A drone's painted upper shell has an opening in its nose, between two lamps. This part closes it with a dark, smooth face.

Sizes in mm, x from the centre plane, z up from the body datum:
- Opening: 19.2 wide at z 44.2, 23.8 wide at z 51.9, corner radius 1.4. The shell wall there is 1.2 thick and nearly flat.
- The part goes in from inside the shell and must not come out forwards.
- Its face may not stand proud of the shell.
- Behind the wall, the roof's inner face is at about z 52.5, and the lamp frames begin at x ±12.8.
- No load beyond handling; dry use at 0 to 40 °C.
- 60,000 a year.

The face has to look dark and clean beside paint, so I mould it in PC coloured right through, with no coating to chip at the edges.

The outline is the opening less 0.08 mm all round. The face lies 0.15 mm under the shell's skin, so a small error in seating does not make it stand proud.

A flange behind the wall keeps it from coming out forwards and gives the glue a ledge. It laps the wall by 1.4 mm below the opening and by about 1 mm at the lower sides. Along the top there is no lap, because the roof leaves only about 0.6 mm there. The gate sits on the lower edge of the flange, where the shell hides its mark. The tool is a plain two-part one, opening fore and aft.

CAD program (CadQuery, mm):

```python
"""Nose panel."""

import cadquery as cq

WALL = 1.2
FRONT_SEAM = 41
NOSE_Y = -89.4
CANOPY = [(13.8, NOSE_Y), (20.5, -82.8), (26.6, -74), (30.1, -64.5), (31.5, -53), (32.2, -39)]
SPINE = [(8.2, 3.4), (7.2, 52)]
PANEL = [(9.6, 44.2), (11.9, 51.9)]


def whole(half):
    """A symmetric outline from its left half."""
    return [*half, *[(-u, v) for u, v in reversed(half)]]


def inset(points, by):
    """An anticlockwise outline, moved inward."""
    moved = []
    for k, point in enumerate(points):
        here = cq.Vector(*point)
        a = (here - cq.Vector(*points[k - 1])).normalized()
        b = (cq.Vector(*points[(k + 1) % len(points)]) - here).normalized()
        there = here + cq.Vector(-a.y - b.y, a.x + b.x) * (by / (1 + a.dot(b)))
        moved.append((there.x, there.y))
    return moved


def prism(y, points, depth, radius):
    """A rounded outline in x and z, extruded backward from y."""
    return (
        cq.Workplane("XZ", origin=(0, y, 0))
        .polyline(points)
        .close()
        .extrude(-depth)
        .edges("|Y")
        .fillet(radius)
    )


def nose_plan(z, wall, curved, straight):
    points, bow = inset(whole(curved + straight), wall), len(curved)
    plan = (
        cq.Workplane("XY", origin=(0, 0, z))
        .moveTo(*points[0])
        .spline(points[1:bow], includeCurrent=True)
    )
    for point in points[bow:len(points) - bow + 1]:
        plan = plan.lineTo(*point)
    return plan.spline(points[1 - bow:], includeCurrent=True).close().val()


def nose_band(wall):
    plans = [nose_plan(FRONT_SEAM - 2, wall - 0.05, CANOPY, SPINE), nose_plan(60, wall + 0.5, CANOPY, SPINE)]
    return cq.Workplane(obj=cq.Solid.makeLoft(plans, True))


def panel_window(grow=0, depth=2.2, start=-1):
    return prism(NOSE_Y + start, inset(whole(PANEL), -grow), depth - start, 1.4 + grow)


panel = panel_window(-0.08, 1.8).intersect(nose_band(0.15))

flange = prism(
    NOSE_Y,
    whole([(PANEL[0][0] + 0.8, PANEL[0][1] - 1.4), (PANEL[1][0], PANEL[1][1] - 0.6)]),
    2.6,
    0.8,
).intersect(nose_band(WALL + 0.03))

result = panel.union(flange)
```
